This part joins a drone's motor to its arm. Datum: the motor's shaft axis, x out along the arm.

Below are two clamps on the arm tube, each 6 mm thick and 35 mm wide, centred at x = ±24. Each has M3 threads at y = ±14 in its flat top. Above is the motor, its bell 46 mm across, with four M3 threads on a 25 mm circle at 45° to the arm. They are 4 mm deep, with windings right over them. Its 4 mm shaft ends level with the base's underside and must turn freely. Three motor wires come up through a plastic sleeve of 9.8 mm outside diameter at x = 11.5.

The motor pulls up with 24.5 N and twists with 0.6 N m. It works outdoors. Crews change motors in the field. Yearly need: 1,600.

Everything it joins is flat and parallel, so a flat laser-cut blank of 6061 does the job, with no machining after it.

The outline is 57 x 37 mm with 4 mm corners, which puts the clamp screws 4.5 mm from the edges. All eight screw holes are 3.4 mm, clear for M3. The centre hole is 7 mm, which keeps the plate clear of the shaft's end. The wire hole is 10 mm, 0.2 over the sleeve, and leaves a 3 mm web to the centre hole.

Strength doesn't set the thickness: 24.5 N in the middle of a 48 mm span gives about 6.5 MPa across the centre hole. The motor's threads matter more. Through 3 mm of plate, an M3 x 6 screw reaches 3 mm into the 4 mm base and can't touch the windings.

The clamp screws lie 27.8 mm from the shaft's axis. Their 5.5 mm cap heads clear the motor's 46 mm bell by 2 mm, so a key reaches them from above, and motor and plate lift off together.

The model, in build123d:

```python
"""Motor plate."""

import math
from build123d import *

CLEAR = {2.2: 2.4, 3: 3.4}  # clearance holes, ISO 273
CLAMP_X = 24
CLAMP_SCREW_Y = 14
MOTOR_PLATE, MOTOR_PLATE_T, MOTOR_PLATE_CORNER = (57, 37), 3, 4
MOTOR_PCD, SHAFT_OPENING = 25, 7  # 4 x M3 on 25, as on 41-series outrunners
LEAD_X, LEAD_HOLE = 11.5, 10  # the leads drop through the plate into the tube


def polar(r, degrees, side=0):
    """The point r out along that bearing and side to the left of it."""
    c, s = math.cos(math.radians(degrees)), math.sin(math.radians(degrees))
    return r * c - side * s, r * s + side * c


MOTOR_HOLES = [polar(MOTOR_PCD / 2, 45 + 90 * k) for k in range(4)]
MOUNT_HOLES = [(x, y) for x in (-CLAMP_X, CLAMP_X) for y in (-CLAMP_SCREW_Y, CLAMP_SCREW_Y)]

with BuildPart() as plate:
    with BuildSketch() as outline:
        RectangleRounded(*MOTOR_PLATE, MOTOR_PLATE_CORNER)
        with Locations(*MOTOR_HOLES, *MOUNT_HOLES):
            Circle(CLEAR[3] / 2, mode=Mode.SUBTRACT)
        Circle(SHAFT_OPENING / 2, mode=Mode.SUBTRACT)
        with Locations((LEAD_X, 0)):
            Circle(LEAD_HOLE / 2, mode=Mode.SUBTRACT)
    extrude(amount=MOTOR_PLATE_T)

result = plate.part
```
